Design the left wall of a control box that hangs on the end of a game table. x runs outward from the cabinet's end face; heights are from the floor.

- Cabinet: M6 bolts through the end face at heights 585 and 656, reaching 32 mm into the cheek.
- Table top: underside at 731; its cut-out begins at x = 36.
- Control panel: 18 mm thick, sloping down 7° outward, upper face at 645 where x = 193. An M6 thumb screw enters it at (96.6, 647.8).
- Its support strip: two 4 mm screws at (42.4, 632.8) and (121.8, 623.0).
- Front board: 18 mm, outer face at x = 174, height 536 to 628.
- Bottom board: 18 mm, underside at 553. Both boards enter the cheek 5 mm.
- Edging: 2 mm head, spine 1.6 x 9 mm.

The table tips at 570 N on the box's front edge, x = 193, so design for that on one cheek. Two a table, 400 a year.

The cheek is a bracket that also has to look finished, so I rout it from 18 mm MDF, paint it and edge it. It reaches x = 191, and 193 with its edging.

The upper edge follows the panel's slope, 7 mm above its face. A 32 mm cove then turns it up into a neck that meets the table top. The neck is 34 mm wide, so with its edging it ends level with the cut-out. The outer corners have a 16 mm radius for the edging to follow.

With 570 N at the front, the cheek turns about its lower back corner at 536, and the upper bolt pulls 570 x 193 x 120 / (49² + 120²) = 790 N. Screws in an MDF edge are a poor match for that, so both bolts run into 10 mm cross dowels set 25 mm in.

One L-shaped housing, 18.2 mm wide, locates front and bottom boards together. Except where it runs out below, it stays 7 mm clear of the edging groove.

The part in CadQuery (millimetres):

```python
"""Left cheek, lying with its inner face up.

x = 0 is the table's middle and the box points toward -x: the cabinet's end face is at x = -290.
y is the height from the floor.
"""

from math import cos, radians, sin, tan
import cadquery as cq

T = 18
HOUSING_W, HOUSING_DEEP, HOUSING_R = T + 0.2, 5, 7.5
TRIM_T = 2
GROOVE_W, GROOVE_DEEP = 1.6, 10  # for 3/4 inch T-moulding
PILOT_DEEP = 15
BOLT_HOLE, BOLT_DEEP = 6.5, 40  # M6 connector bolts
DOWEL_D, DOWEL_L, DOWEL_BACK = 10, 14, 25  # M6 cross dowels
WALL_TOP = 731
END_X = 290
IN_X = END_X - T
BLOCK_PILOT_D = 2.8
POD_X = 483
POD_BOTTOM = 536
DECK_Z = 645
SLOPE = 7
CLEAT, CLEAT_X, CLEAT_SCREWS = (140, 25, 18), 108, (-40, 40)  # the deck lies on two cleats
CHEEK_RISE, CHEEK_NECK, CHEEK_R, CHEEK_COVE = 7, 34, 16, 32
STRIP_X = 464
TRAY_Z = POD_BOTTOM + GROOVE_DEEP + 7  # its housing keeps clear of the trim groove
POD_BOLT_Z = (585, 656)
DECK_BOLT = 96


def deck_height(x):
    """Height of the deck's face at a distance x from the table's middle."""
    return DECK_Z + (POD_X - x) * tan(radians(SLOPE))


def cheek_board(thickness, inset=0):
    """The cheek's outline as a board, its trimmed edges set in by inset."""
    front, neck = POD_X - TRIM_T - inset, END_X + CHEEK_NECK - inset
    bottom = POD_BOTTOM + inset

    def cheek_top(x):
        return -x, deck_height(x) + CHEEK_RISE - inset / cos(radians(SLOPE))

    return (
        cq.Workplane("XY")
        .polyline([(-front, bottom), (-END_X, bottom), (-END_X, WALL_TOP), (-neck, WALL_TOP),
                   cheek_top(neck), cheek_top(front)])
        .close()
        .extrude(thickness)
        .edges("|Z")
        .edges(cq.selectors.NearestToPointSelector((*cheek_top(neck), thickness / 2)))
        .fillet(CHEEK_COVE + inset)
        .edges("|Z and <X")
        .fillet(CHEEK_R - inset)
    )


groove = cheek_board(GROOVE_W).cut(cheek_board(GROOVE_W, GROOVE_DEEP)).translate((0, 0, (T - GROOVE_W) / 2))

STRIP_BACK, STRIP_TOP = STRIP_X - HOUSING_W, int(deck_height(STRIP_X) - HOUSING_W / cos(radians(SLOPE)))
housing = (  # for the front strip and the tray; it runs out at the back and below
    cq.Workplane("XY", origin=(0, 0, T))
    .polyline([(-STRIP_X, POD_BOTTOM - T), (-STRIP_BACK, POD_BOTTOM - T), (-STRIP_BACK, TRAY_Z), (-IN_X, TRAY_Z),
               (-IN_X, TRAY_Z + HOUSING_W), (-STRIP_BACK, TRAY_Z + HOUSING_W),
               (-STRIP_BACK, STRIP_TOP + HOUSING_R), (-STRIP_X, STRIP_TOP + HOUSING_R)])
    .close()
    .extrude(-HOUSING_DEEP)
    .edges("|Z and >Y")
    .fillet(HOUSING_R)
)

worked_face = cq.Workplane("XY", origin=(0, 0, T))
end_edge = cq.Workplane("YZ", origin=(-END_X, 0, 0))
deck_section = cq.Workplane(cq.Plane(  # the deck's face, seen on the cheek
    origin=(-POD_X, DECK_Z, T),
    xDir=(cos(radians(SLOPE)), sin(radians(SLOPE)), 0),
    normal=(0, 0, 1),
))

cheek = cheek_board(T).cut(groove).cut(housing)
cheek = cheek.copyWorkplane(deck_section).pushPoints([(DECK_BOLT, -T / 2)]).hole(BOLT_HOLE)
cheek = (
    cheek.copyWorkplane(deck_section)
    .pushPoints([(CLEAT_X + x, -T - CLEAT[1] / 2) for x in CLEAT_SCREWS])
    .hole(BLOCK_PILOT_D, PILOT_DEEP)
)
cheek = (
    cheek.copyWorkplane(worked_face)
    .pushPoints([(-END_X - DOWEL_BACK, z) for z in POD_BOLT_Z])
    .hole(DOWEL_D, DOWEL_L)
)
cheek = (
    cheek.copyWorkplane(end_edge)
    .pushPoints([(z, T / 2) for z in POD_BOLT_Z])
    .hole(BOLT_HOLE, BOLT_DEEP)
)

result = cheek
```
